The outer half of a drone's arm carries a motor pod beyond a hinge, with the power lead and its 18 mm plug threaded through it. Measured along the arm from the hinge plane, it sits in a knuckle with a 30.1 mm seat from 2.5 to 46 mm, whose M3 screws enter at 15 and 37 mm, 45 degrees above and below the horizontal on the hinge pin's side, and end in a threaded liner inside the tube; the pod grips 30 mm outside diameter from 259 to 295 mm and has an M3 locating screw on top at 272 mm. The rotor, at 335 mm, lifts with up to 90 N and must stand upright, a locking sleeve slides along the outside, and 3,000 are needed a year at low cost.

Seats and sleeve fix the outside at 30 mm, so wall and material are what is left to choose. A 2 mm wall leaves a 26 mm bore, enough for the plug and a liner.

At the knuckle's mouth the moment is 90 N x 289 mm = 26 N m, which on a section modulus of 1,155 mm³ gives 23 MPa. Phenolic laminate carries that and is cheap to buy as tube. It is not stiff: at 7 GPa the rotor rises about 6 mm at full thrust, which needs a flight test.

The tube is sawn to 292.5 mm. All five holes are 3.1 mm, close round M3 screws, so that the screws also fix the angle. One jig drills both ends, because the angle between knuckle holes and pod hole is what stands the rotor upright.

The part in CadQuery (millimetres):

```python
"""Outer tube."""

import cadquery as cq

WHEELBASE = 1200
HINGE_R = 265
OUTER_L = WHEELBASE / 2 - HINGE_R
TUBE_D = 30  # sold ground to d10, which is 0.07 to 0.15 under
TUBE_WALL = 2
FORK_SCREW_X = (-20, -42)
TUBE_HOLE = 3.1  # the screws peg and clock the tubes
LINER_X = -47
KNUCKLE_STOP = 2.5
KNUCKLE_LINER_X, KNUCKLE_SCREW_ANGLES = 10, (45, 135)
KNUCKLE_SCREW_X = [KNUCKLE_LINER_X + x - LINER_X for x in FORK_SCREW_X]
TUBE_STOP = 40
LOCATOR_X = -63


def holes(spots, d, length):
    return cq.Workplane("XY").pushPoints(spots).circle(d / 2).extrude(length)


arm = (
    cq.Workplane("YZ")
    .workplane(offset=KNUCKLE_STOP)
    .circle(TUBE_D / 2)
    .circle(TUBE_D / 2 - TUBE_WALL)
    .extrude(OUTER_L - TUBE_STOP - KNUCKLE_STOP)
)
arm = arm.cut(holes([(OUTER_L + LOCATOR_X, 0)], TUBE_HOLE, TUBE_D))
for angle in KNUCKLE_SCREW_ANGLES:
    screws = holes([(x, 0) for x in KNUCKLE_SCREW_X], TUBE_HOLE, TUBE_D)
    arm = arm.cut(screws.rotate((0, 0, 0), (1, 0, 0), angle))

result = arm
```
